At the front of a plotter's sliding arm, this piece carries the pen mechanism. The datum is midway between the arm's two 8 mm rods, at (±21, 0), which stand 2 mm out of a block face 72 x 22 mm; the block has M4 threads at (±31.5, 0). In front it carries a pen slide on M3 screws at (0, 14.25) and (0, -13.75), and a cover on four M2 screws, 44 x 51 mm apart about (0, 7). A servo of 22.8 x 12.2 mm reaches through from behind at (0, 29.5), with M2 screws 27.8 mm apart. Behind, a cable strip needs M3 at (-22.5, 16) and (-15.5, 16). A push of 25 N may act sideways, 36.5 mm ahead of its face. Mass here makes the arm droop. 1,000 a year.

Everything mounts on one plane, so a flat plate does the job: 3 mm 5052, laser-cut, then drilled and tapped. It is 52 x 62 mm, with wings out to 72 mm where it meets the block.

The rod ends locate it. They enter 8.1 mm holes, so the two M4 screws only clamp, and the head returns to its place after service. The side push gives 25 N x 39.5 mm, about 1 N m, over screws 63 mm apart, which is light work for M4.

The servo's window has 0.5 mm of play in all, and its ears bear on the back. Three millimetres give M2 and M3 enough thread without nuts. A second window of 28 x 18 mm, between the rods, takes 4 g off the overhang and leaves 3 mm of metal beside the rod holes.

CAD program (FreeCAD, mm):

```python
"""Head plate. Its origin is the middle of its back, 7 mm above the datum between the rods; y is up and z forward."""

import FreeCAD as App
import Part
from FreeCAD import Vector

CLEAR = {2: 2.2, 3: 3.4, 4: 4.5, 5: 5.5}
X_ROD_Z = 36
BUSH_D = 15
Y_ROD_X, Y_ROD_Z = 21, X_ROD_Z + BUSH_D  # the arm's rods; Z is the height above the table
BLOCK_W = 72
BLOCK_TOP = 11
FRONT_BLOCK_H = 22
Y_ROD_PILOT = 8.1
WING_X = 31.5  # M4 holes of the block
HEAD_W, HEAD_H, HEAD_T, HEAD_Z, HEAD_R = 52, 62, 3, 58, 2
HEAD_WINDOW = (28, 18)  # between front block and slide frame, to lighten the overhang
SERVO_L = 22.8
SERVO_W = 12.2
SERVO_HOLES = 27.8
SERVO_Z = 80.5
SERVO_PLAY = 0.5
COVER_SCREWS = (44, 51)
FRAME_Z = (29, 73.5)
FRAME_SCREWS = 28
FRAME_MID = sum(FRAME_Z) / 2
BACKING_SCREWS = 7
ROOT_X = -19
ROOT_Z = 67
SIDES = (-1, 1)


def grid(x, y):
    """Four points, x and y to each side of the middle."""
    return [(i * x, j * y) for j in SIDES for i in SIDES]


BACKING_HOLES = [s * BACKING_SCREWS / 2 for s in SIDES]
HEAD_WINGS = [(s * WING_X, Y_ROD_Z - HEAD_Z) for s in SIDES]
HEAD_PILOTS = [(s * Y_ROD_X, Y_ROD_Z - HEAD_Z) for s in SIDES]
HEAD_COVER = grid(COVER_SCREWS[0] / 2, COVER_SCREWS[1] / 2)
HEAD_TAPS = {2: [(s * SERVO_HOLES / 2, SERVO_Z - HEAD_Z) for s in SIDES] + HEAD_COVER,
             3: [(0, FRAME_MID + s * FRAME_SCREWS / 2 - HEAD_Z) for s in SIDES] + [(ROOT_X + u, ROOT_Z - HEAD_Z) for u in BACKING_HOLES]}


def slab(w, h, y):
    """Box as thick as the plate, its middle at height y."""
    return Part.makeBox(w, h, HEAD_T, Vector(-w / 2, y - h / 2, 0))


def round_corners(shape, r):
    """Fillet all edges that run through the thickness."""
    return shape.makeFillet(r, [e for e in shape.Edges if e.BoundBox.ZLength > HEAD_T / 2])


def holes(d, points):
    return [Part.makeCylinder(d / 2, HEAD_T + 2, Vector(x, y, -1)) for x, y in points]


def head_plate_blank():
    blank = slab(HEAD_W, HEAD_H, 0)
    blank = blank.fuse(slab(BLOCK_W, FRONT_BLOCK_H, Y_ROD_Z + BLOCK_TOP - FRONT_BLOCK_H / 2 - HEAD_Z))
    blank = round_corners(blank.removeSplitter(), HEAD_R)
    servo = round_corners(slab(SERVO_L + SERVO_PLAY, SERVO_W + SERVO_PLAY, SERVO_Z - HEAD_Z), SERVO_PLAY)
    window = round_corners(slab(*HEAD_WINDOW, Y_ROD_Z - HEAD_Z), HEAD_R)
    return blank.cut([servo, window] + holes(CLEAR[4], HEAD_WINGS))


plate = head_plate_blank()
plate = plate.cut(holes(Y_ROD_PILOT, HEAD_PILOTS))
for d, points in HEAD_TAPS.items():
    plate = plate.cut(holes(d, points))

result = plate
Part.show(result)
```
